We need the cross members of a floor scrubber's welded chassis. Each lies on the steel floor plate and closes the 730 mm gap between the left and right frame members, which are 40 mm square.

The two front members also carry the steering motor's bracket. Its feet must sit 40 mm above the floor plate. On each member it is held by two M8 screws from above, 447 and 483 mm from the left end, on the member's centre line. At peak steering torque each of these members takes 1,250 N horizontally, square to its length.

The screws go in after welding and painting, when nobody can reach underneath. Three per machine, 1,500 a year; one part number for all three positions, please.

The 40 mm seat height and the 40 mm frame members both point to 40 × 40 square tube, here with a 3 mm wall in S235, which welds readily to the floor. It is sawn to 730 mm and drilled; nothing needs bending.

Taking the tube as held only at its ends, 1,250 N at the bracket gives 1,250 × 465 × 265/730 = 211 N m. On a section modulus of 4,900 mm³ that is 43 MPa, and the weld to the floor lowers it further.

A 3 mm wall holds barely two and a half turns of M8 thread. The two holes are therefore 11 mm, for rivet nuts set from above. They lie in the middle of the top wall, where sideways bending is least.

There is also a 3.5 mm vent in the opposite wall, 60 mm from the end. The floor plate covers it, so during welding the tube breathes through the two 11 mm holes instead, and the vent can be left out. The rear tube has the same holes and leaves them empty, which keeps one part number.

CAD program (build123d, mm):

```python
"""Cross tube, drawn along z: its left end is at z = 0, and its top wall faces +y."""

from functools import cache
from build123d import *

def grid(xs, ys):
    return [(x, y) for x in xs for y in ys]


def pair(half, middle=0):
    return middle - half, middle + half


RIVET_NUT = {4: (6, 11), 5: (7, 12), 6: (9, 14), 8: (11, 17)}  # hole, length
TUBE, TUBE_WALL = 40, 3
POST_X, POST_Y = (-430, 340), 385
SPAN = 2 * POST_Y - TUBE
CROSS_X = (POST_X[0], -250, POST_X[1])
STEER_X = -340
MODULE = 2
GEAR_TEETH = 80
PINION_TEETH = 20
PINION_Y = MODULE * (GEAR_TEETH + PINION_TEETH) // 2
SERVO_FEET = grid(pair(CROSS_X[1] - STEER_X), pair(18))


def holes(d, points, plane=Plane.XY, reach=12):
    """Holes in the piece being built, as far as reach to either side of the plane."""
    with Locations(*[plane * Pos(*p) for p in points]):
        Cylinder(d / 2, 2 * reach, mode=Mode.SUBTRACT)


def wall_holes(d, heights, plane, side=1):
    """Holes in one wall of the square tube being built."""
    holes(d, [(0, z) for z in heights], plane.offset(side * TUBE / 2), TUBE_WALL + 1)


def box_tube(length):
    """Square tube along z, with its vent."""
    with BuildSketch() as section:
        RectangleRounded(TUBE, TUBE, TUBE_WALL + 1)
        RectangleRounded(TUBE - 2 * TUBE_WALL, TUBE - 2 * TUBE_WALL, 1, mode=Mode.SUBTRACT)
    extrude(section.sketch, length)
    wall_holes(3.5, [60], Plane.XZ)


@cache
def make_cross_tube():
    with BuildPart() as tube:
        box_tube(SPAN)
        wall_holes(RIVET_NUT[8][0], [SPAN / 2 + PINION_Y + y for _, y in SERVO_FEET[:2]], Plane.XZ, -1)
    return tube.part


result = make_cross_tube()
```
